- Shows the positions of a hand-turned panel switch: off upright, on 60° clockwise. It also hides two 7.4 mm screw heads behind it, 14 mm above and below the shaft.
- Sizes are from the shaft axis and the panel's front face.
- It lies in a frame with a 62 mm square opening, corner radius 2 mm. Ribs 26 mm from the axis on all four sides, and a collar with a 14 mm bore round the shaft, support it at 7.9 mm.
- A clear pane closes over it at 8.4 mm. The pane's four legs pass at the top and bottom edges, 13 to 19 mm left and right of centre. Their inner faces are 58.9 mm apart.
- A 7 mm square shaft passes through the middle. The handle's round skirt covers 35 mm, and its pointer reaches 20.6 mm from the axis.
- The user changes it from the front, with pane and handle off and the switch still fastened.
- Indoors, −25 to +55 °C; 30,000 a year.

A flat sheet is enough, because the ribs and the pane hold it on both faces. I cut it from white polycarbonate with a steel-rule die, which needs no mould.

The thickness is 0.5 mm, the whole space between ribs and pane, so the plate is held flat.

It is 58.6 mm high. That passes between the pane's legs with 0.17 mm at each end, so the top and bottom edges stay straight and need no notches. No legs stand at the sides, so the width can grow to 60.4 mm, with 0.8 mm left on each side of the opening. At this size the plate covers both screw heads.

The 14 mm centre hole matches the collar's bore and clears the shaft. The handle's 35 mm skirt hides its edge.

The corners are rounded to 1.5 mm, and the left edge carries a small rounded pip, which fits in the 0.8 mm gap there.

A blank plate would hide the screws but leave the user to guess which position is off. So I have the sheet screen-printed in black on its front before it is cut: 0 upright and 1 at 60° clockwise, each 5 mm high and centred 25 mm from the axis. The figures start 22.5 mm out, 1.9 mm beyond the tip of the handle's pointer, and the 0 ends 1.8 mm below the plate's top edge. The pane keeps fingers off the ink.

CAD program (FreeCAD, mm):

```python
"""Legend plate, seen from the front with y up. z = 0 is its back, 7.9 mm in front of the panel's front face."""

import math

import FreeCAD as App
import Part
from FreeCAD import Vector

PANEL_HOLE = 14
LEGEND_W, LEGEND_H, LEGEND_T, PIP_Y, PIP_W, PIP_H = 60.4, 58.6, 0.5, -3.6, 3, 0.8


def blank(outline):
    """A face from its corners (x, y, radius)."""
    points = [Vector(x, y, 0) for x, y, r in outline]
    arcs = []
    for i, (x, y, r) in enumerate(outline):
        corner = points[i]
        back = (points[i - 1] - corner).normalize()
        ahead = (points[(i + 1) % len(points)] - corner).normalize()
        half = back.getAngle(ahead) / 2
        setback = r / math.tan(half)
        middle = corner + (back + ahead).normalize() * (r / math.sin(half) - r)
        arcs.append((corner + back * setback, middle, corner + ahead * setback))

    edges = []
    for i, (start, middle, end) in enumerate(arcs):
        edges.append(Part.LineSegment(arcs[i - 1][2], start).toShape())
        edges.append(Part.Arc(start, middle, end).toShape())
    return Part.Face(Part.Wire(edges))


def legend_outline():
    """With a pip on its left edge."""
    x, y = LEGEND_W / 2, LEGEND_H / 2
    return [(x, y, 1.5), (-x, y, 1.5), (-x, PIP_Y + PIP_W / 2, 1), (-x - PIP_H, PIP_Y, 1.5), (-x, PIP_Y - PIP_W / 2, 1), (-x, -y, 1.5), (x, -y, 1.5)]


# Printed in black on the front: 0 upright and 1 at 60 degrees clockwise, 5 high, centred 25 from the axis
plate = blank(legend_outline()).extrude(Vector(0, 0, LEGEND_T))
hole = Part.makeCylinder(PANEL_HOLE / 2, LEGEND_T + 2, Vector(0, 0, -1))

result = plate.cut(hole)
Part.show(result)
```
